Design the rear support of a plasma cleaner's vacuum chamber, a stainless tube 156.1 mm across with a 3.04 mm wall that must stay free of holes here and goes through an electropolishing bath with the support in place. Taking the tube's axis and the front face of its 196 mm rear ring as datum, the cabinet floor lies 142 mm below, with M5 nuts 88 mm to either side and 9 mm behind that face, and a pump port leaves the tube 43 mm ahead of it, to the right and 30 degrees below level. The support carries at most about 160 N, the estimated weight of the chamber with the units hung behind it, and one is needed for each of 200 machines a year.

With no holes allowed in the tube, the support is welded to it, and the polishing bath rules out paint or zinc. That leads to 3.04 mm stainless steel 304, the same thickness as the tube's wall, cut by laser with one foot folded.

The upper edge is an arc of the tube's own radius. It follows about 80 degrees of the underside, a seam of 109 mm, and stays below the pump port. The weight presses there with only 160 / (109 × 3.04) = 0.5 MPa.

Each end of the arc finishes in a 5 mm flat, since a sharp tip would burn away in welding. From 110 mm across these flats the web widens to 196 mm near the floor, where its screws stand 176 mm apart.

The web stands 7 mm ahead of the ring, and the foot runs back under it. Its 9 x 6 mm slots give the M5 screws 2 mm either way along the chamber.

CAD program (CadQuery, mm):

```python
"""Rear cradle."""

import math
import cadquery as cq


def either_side(half, at=(0, 0)):
    return [(at[0] - half, at[1]), (at[0] + half, at[1])]


PLATE = 3.04
FOOT_H = 50
TUBE = 25.4
RIVET_HEAD = 0.6
FLOOR_UNDER = FOOT_H + TUBE + RIVET_HEAD
FLOOR_Z = FLOOR_UNDER + PLATE
AXIS_Z = 221
BORE = 150
SHELL_R = BORE / 2 + PLATE
CRADLE_W = 196
CRADLE_X = 88
REAR_FOOT_Y = 252
CRADLE_TOE = 10
FOOT_SLOT = 9, 6  # length and width of the slots in the foot
SADDLE_Y, SADDLE_W, SADDLE_HORN, SADDLE_KNEE = 233, 110, 5, 20  # rear cradle
CRADLE_H = AXIS_Z - FLOOR_Z


def cradle_angle(high, screw_y):
    """A cradle's web and foot; the origin lies on the chamber's axis, in the web's front face."""
    toe = screw_y + CRADLE_TOE
    slots = (
        cq.Workplane("XY", origin=(0, 0, -CRADLE_H))
        .pushPoints(either_side(CRADLE_X, (0, screw_y)))
        .slot2D(*FOOT_SLOT, angle=90)
        .extrude(PLATE)
    )
    return (
        cq.Workplane("YZ")
        .polyline([
            (0, high),
            (0, -CRADLE_H),
            (toe, -CRADLE_H),
            (toe, PLATE - CRADLE_H),
            (PLATE, PLATE - CRADLE_H),
            (PLATE, high),
        ])
        .close()
        .extrude(CRADLE_W / 2, both=True)
        .edges("<Y and <Z")
        .fillet(2 * PLATE)
        .edges(cq.selectors.NearestToPointSelector((0, PLATE, PLATE - CRADLE_H)))
        .fillet(PLATE)
        .cut(slots)
    )


horn, knee = -math.sqrt(SHELL_R ** 2 - (SADDLE_W / 2 - SADDLE_HORN) ** 2), SADDLE_KNEE - CRADLE_H
shoulders = (
    cq.Workplane("XZ")
    .polyline([(SADDLE_W / 2, horn), (CRADLE_W / 2, knee), (CRADLE_W / 2, horn)])
    .close()
    .polyline([(-SADDLE_W / 2, horn), (-CRADLE_W / 2, horn), (-CRADLE_W / 2, knee)])
    .close()
    .extrude(PLATE, both=True)
)
saddle = cq.Workplane("XZ").circle(SHELL_R).extrude(PLATE, both=True)

result = cradle_angle(horn, REAR_FOOT_Y - SADDLE_Y).cut(shoulders).cut(saddle)
```
